A rubber rod seal, 24 x 34 x 7, closes one end of a steering gear's cylinder. This part stops the oil from pushing the seal out through the gap round the rod.
- The rod is 24 mm across, ground, and slides 148 mm.
- The seal's bore in the housing is 34 mm. It ends at a flat shoulder round a 27 mm hole.
- The shoulder can be bored 2 to 5 mm behind the seal.
- Other parts guide the rod; this one must not scratch or grip it.
- Pressure on the seal reaches 100 bar, in transmission fluid, at -30 to 100 °C.
- One per gear, 100,000 gears a year.

The seal passes on 100 bar over 456 mm², or 4.6 kN. A steel washer would carry that but could score the rod, so I mould a plain ring in PA6-GF30.

It is 24.3 mm inside and 33.7 mm outside. That leaves a gap of 0.15 mm all round at rod and housing when centred: small enough to back the rubber, and loose enough for the ring to float with the rod.

The ring rests on the shoulder outside the 27 mm hole, over 319 mm², at about 14 MPa. Its inner edge overhangs the hole by 1.35 mm. At 3 mm thick, the shear there is only about 4 MPa.

The flat shape opens along one axis in the mould. The gate sits on the back beside the bore, where the hole leaves the ring free, so a gate mark touches neither seal nor shoulder.

The model, in FreeCAD:

```python
"""Centre bush. Floats between the housing's shoulder and the inner rack seal, which it backs all round."""

import FreeCAD as App
import Part
from FreeCAD import Vector

RACK_D = 24
SEAL_D = 34
BUSH_L = 3

bore = RACK_D + 0.3
outside = SEAL_D - 0.3

result = Part.makeCylinder(outside / 2, BUSH_L).cut(Part.makeCylinder(bore / 2, BUSH_L))
Part.show(result)
```
